Midway in a toy rover's gear train, one gear takes its drive from a 9-tooth pinion and passes it to a 26-tooth wheel, both of module 0.4 and 20° and both at 7.0 mm centres, with profile shifts of +0.45 on pinions and -0.45 on wheels. It turns freely at 920 rpm on a fixed 1.0 mm steel pin between two plastic bosses 4.2 mm apart; from the first boss, the driving teeth lie at up to 1.9 mm and the driven wheel between 2.2 and 3.7 mm. At motor stall it carries 0.5 mN m, it gets a little grease at assembly, and 100,000 a year are needed.

The centres settle the teeth: 2 x 7.0 / 0.4 = 35 in each pair. So this gear has a wheel of 26 beside a pinion of 9, moulded as one piece of acetal, which needs no joint between them and slides well on steel.

The wheel is 1.5 mm wide and lies within the driving teeth. The pinion is 2.5 mm long and overlaps the driven wheel at both sides. Together they make 4.0 mm, which leaves 0.2 mm of end float between the bosses.

At stall the pinion's teeth carry 0.5 / 1.8 = 0.3 N. Over the 1.5 mm that mesh, that is under 2 MPa at the root (0.3 / (1.5 x 0.4 x 0.3)).

The bore is 1.1 mm, a loose fit on the 1.0 mm pin. This lets the centres open slightly, so the wheel's tips are made a little long to keep the teeth in contact.

The part in build123d (millimetres):

```python
"""Second gear."""

from math import acos, cos, degrees, pi, radians, tan
from build123d import *

MODULE, PRESSURE_ANGLE = 0.4, 20
MOTOR_TEETH = 8
PINION_TEETH = 9
WHEEL_TEETH = 26
LAST_TEETH = 10
OUTPUT_TEETH = 27
TOOTH_FORMS = {MOTOR_TEETH: (0.4, 0.85, 1.25), PINION_TEETH: (0.45, 0.9, 1.35), WHEEL_TEETH: (-0.45, 1.05, 1.15), LAST_TEETH: (0.4, 0.9, 1.3), OUTPUT_TEETH: (-0.4, 1.05, 1.15)}
BACKLASH = 0.18  # in modules, off the wheels' teeth
FACE = 1.5
PINION_FACE = 2.5
PIN_D = 1.0
PIN_PLAY = 0.1


def figure(plane, points, radius=0):
    """A polygon on a plane, with rounded corners if a radius is given."""
    with BuildSketch(plane) as sketch:
        Polygon(*points, align=None)
        if radius:
            fillet(sketch.vertices(), radius)
    return sketch.sketch


def level(z):
    return Plane.XY.offset(z)


def turned(profile, at=(0, 0)):
    """A profile (radius, height), revolved about an upright axis."""
    with BuildPart() as part:
        revolve(figure(Plane(origin=(*at[:2], 0), x_dir=(1, 0, 0), z_dir=(0, -1, 0)), profile), Axis((*at[:2], 0), (0, 0, 1)))
    return part.part


def bore(at, d, mouth, floor, lead=0.2):
    """A straight hole with a lead-in."""
    inward = lead if floor > mouth else -lead
    return turned([(0, mouth), (d / 2 + lead, mouth), (d / 2, mouth + inward), (d / 2, floor), (0, floor)], at)


def half_tooth(teeth, radius):
    """The angle from the middle of an involute tooth to its flank. The pinions are shifted out against undercut."""
    shift, pressure = TOOTH_FORMS[teeth][0], radians(PRESSURE_ANGLE)
    there = acos(min(1, MODULE * teeth / 2 * cos(pressure) / radius))
    return (pi / 2 + 2 * shift * tan(pressure) - BACKLASH * (shift < 0)) / teeth + tan(pressure) - pressure - tan(there) + there


def gear_outline(teeth, z):
    pitch, (shift, addendum, dedendum) = MODULE * teeth / 2, TOOTH_FORMS[teeth]
    tip, root = pitch + MODULE * (shift + addendum), pitch + MODULE * (shift - dedendum)
    base = pitch * cos(radians(PRESSURE_ANGLE))
    with BuildSketch(level(z)) as sketch:
        with BuildLine():
            for k in range(teeth):
                at = lambda r, flank, step=0: Vector(r, 0).rotate(Axis.Z, 360 * (k + step) / teeth + flank * degrees(half_tooth(teeth, r)))
                for flank in (-1, 1):
                    Line(at(root, flank), at(base, flank))
                    ThreePointArc(at(base, flank), at((base + tip) / 2, flank), at(tip, flank))
                Line(at(tip, -1), at(tip, 1))
                Line(at(root, 1), at(root, -1, 1))
        make_face()
    return sketch.sketch


pinion_teeth = PINION_TEETH

with BuildPart() as gear:
    extrude(gear_outline(WHEEL_TEETH, 0), FACE, dir=(0, 0, 1))
    extrude(gear_outline(pinion_teeth, FACE), PINION_FACE, dir=(0, 0, 1))
    add(bore((0, 0), PIN_D + PIN_PLAY, FACE + PINION_FACE, 0), mode=Mode.SUBTRACT)

result = gear.part
```
